- Job: passes a knock on a robot vacuum's bumper to a light barrier, and pushes the bumper out again.
- Datum: the spring's rear seat, on the plunger's level axis.
- Bumper: its inside is an upright cylinder of radius 170.5 mm, whose axis lies 136.2 behind the datum and 62 to one side. It moves 4 back and 2 to either side.
- Spring: 6.4 outside, wire 0.5, 18.8 long when fitted, about 1.1 N.
- Guides in the shell: a 9.7 hole from 8.3 to 11 ahead of the datum, and a 3.8 hole from 0 to 2.8 behind it.
- Light beam: 9.9 behind the datum, to be broken after 1.6 of travel.
- Runs dry, in house dust.
- 600,000 a year.

The plunger slides dry in two plastic holes, so I mould it in acetal. Its colour is black, with carbon as the pigment: white acetal lets some infrared through, and a 3.3 mm stem of it may not darken the light barrier. The order must name the carbon, as some black dyes let infrared through too. The bumper's face stands 21 degrees askew at this point (62 in 170.5) and shifts sideways. A ball-shaped nose of radius 4.6 mm touches it at one point wherever it goes.

Behind the nose a cup holds the spring. It is 9.2 to 9.4 across in the 9.7 guide, with a bore of 6.8 at its floor for the 6.4 spring and walls of 1.2. The cup's rim stops 5.8 short of the seat. That is more than the bumper's 4 mm, so the plunger doesn't take the blow at the end of travel.

A stem runs through the spring and ends 8.3 behind the seat, which leaves the 1.6 mm to the beam. It tapers from 3.8 to 3.3, to leave the mould, and is about 3.5 across where it enters the rear hole. The two guides lie far enough apart to keep it from cocking under the slanted push.

The model, in FreeCAD:

```python
"""Bumper plunger. Its dome follows the inside of the bumper, its cup holds the spring and its stem breaks a light barrier.

Material: acetal, black with carbon pigment, so that the stem stops infrared.

The model stands upright: z = 0 is the floor of the cup, where the spring's front end rests, and +Z points back.
The datum, the spring's rear seat, lies at z = 18.8. The constants give places in the robot, where y points back
and the datum lies at x = 62, y = -138.2."""

import math
import FreeCAD as App
import Part
from FreeCAD import Vector

WALL = 2.8
BUMPER_SPRING = (0.5, 6.4)
BUMPER_AT = (0, -2)
BUMPER_R = 173.3
ROD_X = 62
ROD_D = 3.8
ROD_END = -129.9
SPRING_FRONT = -157
CUP_D = 9.4
CUP_RIM = -144

r, rim, end = CUP_D / 2 - 0.1, CUP_RIM - SPRING_FRONT, ROD_END - SPRING_FRONT
centre = BUMPER_AT[1] - math.sqrt((BUMPER_R - WALL - r) ** 2 - ROD_X ** 2) - SPRING_FRONT
bore = BUMPER_SPRING[1] / 2 + 0.2

dome = Part.Arc(
    Vector(0, 0, centre - r),
    Vector(r * math.sin(math.pi / 4), 0, centre - r * math.cos(math.pi / 4)),
    Vector(r, 0, centre),
).toShape()
outline = Part.makePolygon([
    Vector(r, 0, centre),
    Vector(CUP_D / 2, 0, rim),
    Vector(bore + 0.12, 0, rim),
    Vector(bore, 0, 0),
    Vector(ROD_D / 2, 0, 0),
    Vector(ROD_D / 2 - 0.25, 0, end),
    Vector(0, 0, end),
    Vector(0, 0, centre - r),
])
profile = Part.Face(Part.Wire([dome] + outline.Edges))

result = profile.revolve(Vector(0, 0, 0), Vector(0, 0, 1), 360)
Part.show(result)
```
